- Closes the belt side of a robot's upper arm against splashed drinks and fingers. 400 a year.
- Datum: shoulder axis; x forward, z up the arm. It sits on a flat machined face, 72 mm from the arm's middle.
- The face's outline: radius 50 about the elbow axis (0, 250); radius 150 about (64.5, 148) behind; a hollow of radius 190 about (197, 110) in front; corners of radius 20 about (−14, 95) and 16 about (−53, 82).
- M3 threads under recesses 6.4 wide and 1.2 deep at (25.6, 205), (5.3, 150.8) and (0, 96); one more, without a recess, at (32.5, 282.5).
- Rubber bushes, 3.6 bore and 6 long, at (−54.5, 228.2), (−78.9, 153) and (−58.4, 74.2).
- Foam tape, 1 mm thick, seals the joint.
- Pulleys at (0, 250) and (−41, 115), up to 36 mm across, and their shafts, stand 17.5 mm out of the face; the outside may reach 33 mm.
- About the elbow axis, the reducer's cap, 79 mm across, stands 5.5 mm out of the face, and its screw heads 9.5 mm.
- It comes off for belt service. The mould may have no slides.

A dished shell with its fixings formed in calls for a moulding. PC-ABS takes knocks and needs no paint.

The wall is 2.5 mm. The outside stands 22 mm from the face, so the inside clears the shaft by 2 mm. The least gap is at the lower pulley's flange, which reaches under the rolled edge: a little over 1 mm. The edge rolls over from a steep rim into a flat front, and everything draws straight off the tool.

The four screws sit in notches that open to the side. They need no slide, and each head bears on a 2.5 mm floor close to the face. Under three screws a 6 mm pilot enters its recess with 0.4 mm of play, which absorbs the scatter of shrinkage; under the topmost a 5 mm one stands on the face. The pilots hold a gap of 0.7 mm, so beside the screws the tape is squeezed by 0.3 mm whatever the fitter's hand.

Along the rear, three tapered 4 mm pegs push into the bushes, which saves three screws. Their tips are chamfered to find the bores. They have no shoulder to stop them, so along the rear the fitter presses the rim down until its gap matches the front's.

The part in build123d (millimetres):

```python
"""Left arm cover."""

import math
from collections import namedtuple
from build123d import *

UPPER_ARM = 250
J3 = (0, UPPER_ARM)
COVER_WALL = 2.5
LEAD_IN = 0.5
CLEARANCE = {3: 3.4, 4: 4.5, 5: 5.5, 6: 6.6, 10: 11}
SEAM, COVER_DEPTH = 72, 22
CROWN = [(0, 0, 3), (0.3, 0.06, 15), (0.58, 0.26, 35), (0.82, 0.58, 50), (1, 1, 60)]  # a cover's edge: rise, roll, slope
COVER_FLOOR = 2.5
COVER_PILOT = 6
COVER_SUNK = 1.2
COVER_NOTCH = 3.2
GASKET = 0.7
PEG, GROMMET = 4, (7, 3.6, 6)  # where a cover has no screw, a peg holds it in a rubber bush: outside, bore, long
ARM_FRONT, ARM_BACK = (197, 110), (64.5, 148, 150)
ARM_COVER = [(-14, 95, 20), (*ARM_FRONT, -190), (*J3, 50), ARM_BACK, (-53, 82, 16)]
ARM_FACE = [(-19, 101, 12), (187, 114, -192), (2, 250, 34), (83, 150, 145), (-43, 88, 9)]
POCKET_LONG, POCKET_FLARE = 7, 2  # for a screw whose notch opens to no side; this cover has none


def wrap(circles):
    """The arcs (start, middle, end) of a band laid anticlockwise round circles (x, y, r); it passes outside a negative r, which makes a hollow."""
    def normal(a, b):
        return math.atan2(b[1] - a[1], b[0] - a[0]) - math.acos((a[2] - b[2]) / math.dist(a[:2], b[:2]))

    arcs = []
    for before, c, after in zip([circles[-1], *circles], circles, [*circles[1:], circles[0]]):
        start, way = normal(before, c), math.copysign(1, c[2])
        sweep = way * ((way * (normal(c, after) - start)) % math.tau)
        arcs.append([(c[0] + c[2] * math.cos(start + k * sweep), c[1] + c[2] * math.sin(start + k * sweep)) for k in (0, 0.5, 1)])
    return arcs


def band(circles, plane=Plane.XY):
    """The face inside that band."""
    if len(circles) == 1:
        return Face(Wire.make_circle(circles[0][2], plane.shift_origin(plane.from_local_coords(circles[0][:2]))))
    arcs = [[plane.from_local_coords(p) for p in arc] for arc in wrap(circles)]
    return Face(Wire([edge for a, b in zip(arcs, [*arcs[1:], arcs[0]]) for edge in (Edge.make_three_point_arc(*a), Edge.make_line(a[2], b[0]))]))


def inset(circles, by):
    return [(x, y, r - by) for x, y, r in circles]


def between(first, second, t):
    return [tuple(u + t * (v - u) for u, v in zip(a, b)) for a, b in zip(first, second)]


def polar(radius, angle, centre=(0, 0)):
    return centre[0] + radius * math.cos(math.radians(angle)), centre[1] + radius * math.sin(math.radians(angle))


def side(y):
    """The side view (x, z), at that y."""
    return Plane.XZ.offset(-y)


def level(z):
    """The plan view (x, y), at that z."""
    return Plane.XY.offset(z)


def prism(circles, view, start, end, draft=0):
    """The outline carried from start to end along the view's axis; it narrows toward the end by the draft."""
    face, way = band(circles, view(start)), view(end).origin - view(start).origin
    if draft < 0:
        return prism(inset(circles, abs(end - start) * math.tan(math.radians(draft))), view, end, start, -draft)
    if draft:
        return Solid.extrude_taper(face if face.normal_at().dot(way) > 0 else -face, way, draft)
    return Solid.extrude(face, way)


def crown(rim, face, y, height, wall=0):
    """A cover's body: it rises from the rim at y and rolls over into its flat face. With a wall, the room inside it."""
    way, sections = math.copysign(1, height), []
    for rise, roll, slope in CROWN:
        outline = inset(between(rim, face, roll), wall * math.cos(math.radians(slope)))
        at = y + rise * height - way * wall * (1 if rise == 1 else 0.2 if rise == 0 else math.sin(math.radians(slope)))
        sections.append(band(outline, side(at)).outer_wire())
    return Solid.make_loft(sections)


def rod(d, start, end, spot=(0, 0), view=level):
    return prism([(*spot, d / 2)], view, start, end)


def circle(d, centre=(0, 0)):
    return [(*centre, d / 2)]


Fixing = namedtuple("Fixing", "x y opens sunk", defaults=[COVER_SUNK])  # a cover's screw: the way its notch opens, and how deep its pilot enters the casting
ARM_COVER_SCREWS = [Fixing(*polar(46, 45, J3), 45, 0), Fixing(*polar(196, 151, ARM_FRONT), -29), Fixing(*polar(196, 168, ARM_FRONT), -12), Fixing(0, 96, 0)]
ARM_PEGS = [polar(143.5, 146, ARM_BACK[:2]), polar(143.5, 178, ARM_BACK[:2]), polar(9.5, 235, ARM_COVER[-1][:2])]
Cover = namedtuple("Cover", "outside room view seam way screws pegs", defaults=[()])


def pilot_size(screw):
    return COVER_PILOT if screw.sunk else COVER_PILOT - 1


def cover_parts(cover):
    """At each screw: the boss inside, the notch outside, the pilot under the rim and the hole. A peg is a slender boss that runs on below the rim."""
    bosses, notches, pilots, holes = [], [], [], []
    rim, out = cover.seam, cover.way
    for screw in cover.screws:
        x, y, opens, sunk = screw

        def shape(r):
            return [(x, y, r + 0.8), (x, y - POCKET_LONG, r + 0.8 + POCKET_FLARE)] if opens is None else [(x, y, r), (*polar(16, opens, (x, y)), r + 1)]

        bosses.append(prism(shape(COVER_NOTCH + 2), cover.view, rim, rim + out * 30, -1))
        notches.append(prism(shape(COVER_NOTCH), cover.view, rim + out * COVER_FLOOR, rim + out * 30, -1))
        pilots.append(rod(pilot_size(screw), rim, rim - out * (GASKET + sunk), (x, y), cover.view))
        holes.append(rod(CLEARANCE[3], rim + out * COVER_FLOOR, rim - out * (GASKET + sunk), (x, y), cover.view))
    for spot in cover.pegs:
        bosses.append(prism(circle(PEG + 0.6, spot), cover.view, rim, rim + out * 30, -1))
        peg = prism(circle(PEG + 0.2, spot), cover.view, rim, rim - out * (GASKET + GROMMET[2]), 1)
        pilots.append(peg.chamfer(2 * LEAD_IN, None, [peg.edges().sort_by(Axis.Y)[0 if out > 0 else -1]]))
    return bosses, notches, pilots, holes


def side_cover(rim, face, seam, depth, way, screws=(), pegs=()):
    at, high = way * (seam + GASKET), way * (depth - GASKET)
    return Cover(crown(rim, face, at, high), crown(rim, face, at, high, COVER_WALL), side, at, way, screws, pegs)


def arm_cover(way):
    return side_cover(ARM_COVER, ARM_FACE, SEAM, COVER_DEPTH, way, ARM_COVER_SCREWS, ARM_PEGS)


cover = arm_cover(1)

bosses, notches, pilots, holes = cover_parts(cover)
with BuildPart() as shell:
    add(cover.outside)
    add(cover.room.cut(*bosses), mode=Mode.SUBTRACT)
    add(notches, mode=Mode.SUBTRACT)
    add(pilots)
    add(holes, mode=Mode.SUBTRACT)

result = shell.part
```
